Design the cover that closes a table robot's base from below and keeps fingers and dirt away from its wiring. The base stands on the table and has a recess 3.5 mm deep in its underside: round, 176 mm in diameter about the waist axis, with a channel 124 mm wide that runs to the back. Behind the base, from 88 to 141 mm behind the axis, a sheet box 140 mm wide is open below, with its lower edge level with the recess's floor. A motor ends 1 mm above that floor. M3 threads lie on a 165 mm circle at 30°, 120°, 240° and 330° from the front. It carries no load but its own weight, and 1,500 are made a year.

Nothing may stand below the base's feet, or the robot would rock on its table. The plate is therefore 3 mm thick in the 3.5 mm recess, which leaves 0.5 mm to the table, and its M3 screws are countersunk.

One flat piece closes both base and box. Its outline joins a disc of 87.5 mm radius, a 123 mm wide neck and a 140 mm wide tail, with 0.5 mm of play in the recess. The tail overhangs the screws, but the table lies just below and it can't sag far.

The outline is laser-cut from 5052-H32, which is light, and the holes are drilled and countersunk. The alloy stands damp on the table. With no bends, it needs no tooling.

The part in build123d (millimetres):

```python
"""Bottom plate."""

import math
from build123d import *

def polar(d, angles, u=0, v=0):
    return [(u + d / 2 * math.cos(math.radians(a)), v + d / 2 * math.sin(math.radians(a))) for a in angles]


CLEAR = {3: 3.4, 4: 4.5, 5: 5.5, 6: 6.6, 8: 9}
BASE_BACK = -88
BOTTOM_PLATE = 3
BOTTOM_SCREWS = polar(165, (30, 120, 240, 330))
BOX_BACK = -141
BOX_HALF = 70


def point(axis, level, u=0, v=0):
    """The point at `level` along an axis; u and v are the other two coordinates, in the order x, y, z."""
    return Vector(*{"x": (level, u, v), "y": (u, level, v), "z": (u, v, level)}[axis[-1]])


def toward(way):
    return point(way, -1 if way[0] == "-" else 1)


def facing(way, level, u=0, v=0):
    """A place whose z points along `way`."""
    return Plane(point(way, level, u, v), x_dir=point(way, 0, 1), z_dir=toward(way)).location


def bottom_plate_flat():
    with BuildSketch() as flat:
        Circle(87.5)
        with Locations((BOX_BACK, 0)):
            Rectangle(100, 123, align=(Align.MIN, Align.CENTER))
            RectangleRounded(BASE_BACK - BOX_BACK - 0.5, 2 * BOX_HALF, 3, align=(Align.MIN, Align.CENTER))
    return flat.sketch


with BuildPart() as part:
    extrude(bottom_plate_flat(), BOTTOM_PLATE)
    with Locations(*[facing("-z", 0, *spot) for spot in BOTTOM_SCREWS]):
        CounterSinkHole(CLEAR[3] / 2, 3.4, counter_sink_angle=90)

result = part.part
```
